Our 2000 kVA transformer is sealed and full of oil, so the tank's two long walls must flex as the oil swells, and cool it too. Please design that wall.

Heights are from the floor. The wall's inner face lies against the pan's side, which ends at 330, and the rim's upright leg, which starts at 1520. It also closes the tank's corners, where the end walls' outer faces are 1523 apart. Outward there is 400 mm of room.

- Heat: 5.7 kW, in still air up to 40 °C, with the top oil at most 60 K warmer.
- Swelling: 30 litres from coldest to hottest, with the pressure at the cover within 25 kPa either way.
- Type test: 35 kPa at the cover, 46 at the wall's foot.
- Upright steel ties, 6 mm square and 1100 long, can join facing sheets 203 from the inner face.

We need 400 a year.

One sheet has to be radiator and bellows at once, so I fold 1.5 mm S235 from coil into 26 deep, flat fins.

- **Area:** fins 330 deep and 1190 high give 26 × 2 × 0.33 × 1.19 = 20.4 m², so 5700/20.4 = 280 W/m². The 55 mm pitch leaves 46 mm of air between fins.
- **Depth:** the room allows 400, but bending in a flat face grows with the square of depth, here (400/330)² = 1.47 times.
- **Gap:** 6 mm inside, so that both faces touch the tie and can be joined to it.
- **Fin ends:** each face is drawn in 1.2 mm over the last 24. That narrows the opening to 3.6 mm, which filler wire closes.
- **Edges:** the sheet is 1523 x 1210, so it laps pan and rim by 10 mm each and covers the end walls' edges.

Each face also has two grooves, 900 x 26. I expect the folds to yield locally at 35 kPa; the pressure test must show how much set remains.

CAD program (build123d, mm):

```python
"""Long fin wall. Its origin is the middle of its inner face, 925 above the floor; Z is up and the fins point to +Y."""

from build123d import *

TANK_L = 1520
WALL_T, WALL_LAP = 1.5, 10
FIN_H, FIN_DEPTH, FIN_GAP, FIN_PITCH, FIN_TIP_R = 1190, 330, 6, 55, 3  # the fins' roots are folded sharp
FIN_T = FIN_GAP + 2 * WALL_T
FIN_PINCH_L, FIN_WELD = 24, 1.4  # the fin ends are drawn in as deep as the grooves and shut with filler wire, not pressed flat
GROOVE_W, GROOVE_L, GROOVE_DEPTH = 26, 900, 1.2  # the corrugating line can't sink the grooves until they meet
LONG_FINS = 26
SIDES = (-1, 1)
CUT = Mode.SUBTRACT


def fin_body(inset=0, end=0):
    """One fin along +Y; less the sheet's thickness as inset and the weld at each end, the oil room in it."""
    half, top = FIN_T / 2 - inset, FIN_H / 2 - end
    with BuildPart() as part:
        with BuildSketch() as plan:
            Rectangle(2 * half, FIN_DEPTH - inset, align=(Align.CENTER, Align.MIN))
            fillet(plan.vertices().group_by(Axis.Y)[-1], FIN_TIP_R - inset)
        extrude(amount=top, both=True)
        for s in SIDES:
            with BuildSketch(Plane((s * half, FIN_DEPTH / 2, 0), x_dir=(0, 0, 1), z_dir=(-s, 0, 0))):
                with GridLocations(0, FIN_DEPTH / 3, 1, 2):
                    SlotOverall(GROOVE_L, GROOVE_W)
                with GridLocations(FIN_H, 0, 2, 1):
                    Rectangle(2 * FIN_PINCH_L, FIN_DEPTH - FIN_T)
            extrude(amount=GROOVE_DEPTH, taper=60, mode=CUT)
    return part.part


length = TANK_L + 2 * WALL_T
count = LONG_FINS

fin, room = fin_body(), fin_body(WALL_T, FIN_WELD)
with BuildPart() as part:
    Box(length, WALL_T, FIN_H + 2 * WALL_LAP, align=(Align.CENTER, Align.MIN, Align.CENTER))
    with GridLocations(FIN_PITCH, 0, count, 1):
        add(fin)
        add(room, mode=CUT)

result = part.part
```
